This piece joins the two arms of a camera yoke to its pan shaft. Heights are from the shaft's flange face, distances from the pan axis, in mm.

The flange is 42 across and has an 18 spigot, 1.3 high, and four M4 holes on a 16.5 radius at 45°. The arms are upright channels, 62.5 wide outside and 15 deep, with inner faces at ±60 and feet at height 3.5. They have M3 threads in their sides at ±69, heights 9 and 46. Screws of the arms' covers pass at ±68, height 28. Those covers close round the arms from ±60 outward, with their inner floor at height 2.

A motor, 42.3 square, lies along the bridge with its axis at height 24.1. Front and rear plates are screwed on at ±40.3, height 9.1. One lead clip stands at (-31, 11), on an M3 pillar screwed on from below, and one at (-26, -12), screwed to the floor. Leads are threaded in from above and from the sides.

A 100 N push, 131 above the flange, must not bend it. 300 a year.

An open channel suits this: the arms nest in its ends, the motor lies in it and the leads stay reachable. I bend it from 1.5 mm HC300LA, 66 mm wide outside, which leaves the arms 0.25 mm a side.

The sides are only 15.5 mm high in the middle, for access. Towards the ends they slope up to ears that reach height 51.5 and hold each arm at two levels, 37 mm apart. The floor stops at ±59.5, and the ears begin at height 4.5, so both stay clear of the covers' floors.

The push gives 100 × 0.131 = 13 N m. If one arm took it all, the channel's weakest section, through the nut holes at ±40.3, has a modulus of about 150 mm³ and sees 87 MPa, which this steel takes.

The floor beside the flange is weaker. Taken as a plate held at the flange's rim, radius 21, and loaded at radius 31.5, where the sides are, it carries up to 13,100 / (π × 31.5²) = 4.2 N/mm. At the rim that bends it with 4.2 × 10.5 × 31.5 / 21 = 66 N mm per mm, or 6 × 66 / 1.5² = 176 MPa. That is where the floor is pressed onto the flange. Where it lifts, the screws alone would hold it only at radius 16.5, and the same sum gives 4.2 × 15 × 31.5 / 16.5 = 120 N mm per mm, or 320 MPa. DC01 may yield at 140, so a bridge of that steel could stay bent either way.

Hence the HC300LA, which yields at 280 or more. And a zinc-plated steel ring, 42 across, 19 in the bore and 3 thick, with the same four screw holes as the floor, lies under the heads of the flange's screws. These are M4 × 20 and reach 15.5 below the flange's face. The ring holds the floor at the rim all round, so that the 176 MPa applies on both sides, and itself sees at most 6 × 120 / 3² = 80 MPa. The motor ends 24.5 from the pan axis, clear of it. The ring is a piece of its own, so the model below shows only the bridge.

Arm screws are countersunk, so the sides stay flat. The front and rear plates get self-clinching nuts, and 4.5 mm holes let the cover screws through.

The model, in CadQuery:

```python
"""Bridge. The shaft's flange face, from which the brief counts heights, is at z = 124.5."""

import math
import cadquery as cq

SHEET = 1.5  # HC300LA: the floor beside the flange needs more than DC01
M3_CLEAR = 3.4
M3_SINK = 5.5
M4_CLEAR = 4.5
CLINCH_HOLE = 4.2
PILOT_PLAY = 0.2
PAN_SCREW_R = 16.5
PAN_SPIGOT = 18
BRIDGE_Z, BRIDGE_X, BRIDGE_Y, BRIDGE_WEB_TOP = 124.5, 59.5, 33, 140
ARM_X = 60
ARM_FLANGE = 15
ARM_BOTTOM = 128
EAR_TOP, GUSSET = 176, (44, 161)  # the bridge's ends rise to hold the arms
ARM_SCREW_W, ARM_SCREW_Z = 9, (133.5, 170.5)
FACE_LOW_SCREW = (40.3, 133.6)
BRIDGE_CLIP_AT = (-31, 11)
LEAD_CLIP_AT = (-26, -12)
SHELL_SCREW_W = 8
SHELL_SCREW_Z = (152.5, 232.5)
SIDES = (-1, 1)


def polar(r, degrees):
    return r * math.cos(math.radians(degrees)), r * math.sin(math.radians(degrees))


def mirrored(half):
    """A closed outline from its right half, given from the bottom up."""
    return [*half, *[(-x, y) for x, y in reversed(half)]]


PAN_SCREWS = [polar(PAN_SCREW_R, 45 + 90 * k) for k in range(4)]  # M4 x 20, with a separate steel ring, 3 thick, under their heads
FACE_LOW_SCREWS = [(s * FACE_LOW_SCREW[0], FACE_LOW_SCREW[1]) for s in SIDES]
ARM_SCREWS = [(x * (ARM_X + ARM_SCREW_W), z) for x in SIDES for z in ARM_SCREW_Z]

end, height = ARM_X + ARM_FLANGE, EAR_TOP - BRIDGE_Z
inside = (
    cq.Workplane("XY", origin=(0, 0, BRIDGE_Z + SHEET))
    .box(2 * end + 2, 2 * (BRIDGE_Y - SHEET), height, centered=(True, True, False))
    .edges("|X and <Z")
    .fillet(SHEET)
)
outline = (
    cq.Workplane("XZ")
    .polyline(mirrored([(BRIDGE_X, BRIDGE_Z - 1), (BRIDGE_X, ARM_BOTTOM + 1), (end, ARM_BOTTOM + 1), (end, EAR_TOP), (ARM_X + 1, EAR_TOP), (ARM_X + 1, GUSSET[1]), (GUSSET[0], BRIDGE_WEB_TOP)]))
    .close()
    .extrude(BRIDGE_Y + 1, both=True)
)
bridge = (
    cq.Workplane("XY", origin=(0, 0, BRIDGE_Z))
    .box(2 * end, 2 * BRIDGE_Y, height, centered=(True, True, False))
    .edges("|X and <Z")
    .fillet(2 * SHEET)
    .cut(inside)
    .intersect(outline)
)
bridge = (
    bridge.copyWorkplane(cq.Workplane("XZ"))
    .pushPoints(FACE_LOW_SCREWS)
    .circle(CLINCH_HOLE / 2)
    .pushPoints([(s * (ARM_X + SHELL_SCREW_W), SHELL_SCREW_Z[0]) for s in SIDES])
    .circle(M4_CLEAR / 2)
    .cutBlind(BRIDGE_Y, both=True)
)
bridge = (
    bridge.copyWorkplane(cq.Workplane("XY", origin=(0, 0, BRIDGE_Z)))
    .circle((PAN_SPIGOT + PILOT_PLAY) / 2)
    .pushPoints(PAN_SCREWS)
    .circle(M4_CLEAR / 2)
    .pushPoints([LEAD_CLIP_AT])
    .circle(CLINCH_HOLE / 2)
    .cutBlind(SHEET)
)
for s in SIDES:
    flange = cq.Plane(origin=(0, s * BRIDGE_Y, 0), xDir=(-s, 0, 0), normal=(0, s, 0))
    bridge = (
        bridge.copyWorkplane(cq.Workplane(flange))
        .pushPoints(ARM_SCREWS)
        .cskHole(M3_CLEAR, M3_SINK, 90, depth=SHEET)
    )
underside = cq.Plane(origin=(*BRIDGE_CLIP_AT, BRIDGE_Z), xDir=(1, 0, 0), normal=(0, 0, -1))
bridge = (
    bridge.copyWorkplane(cq.Workplane(underside))
    .pushPoints([(0, 0)])
    .cskHole(M3_CLEAR, M3_SINK, 90, depth=SHEET)
)

result = bridge
```
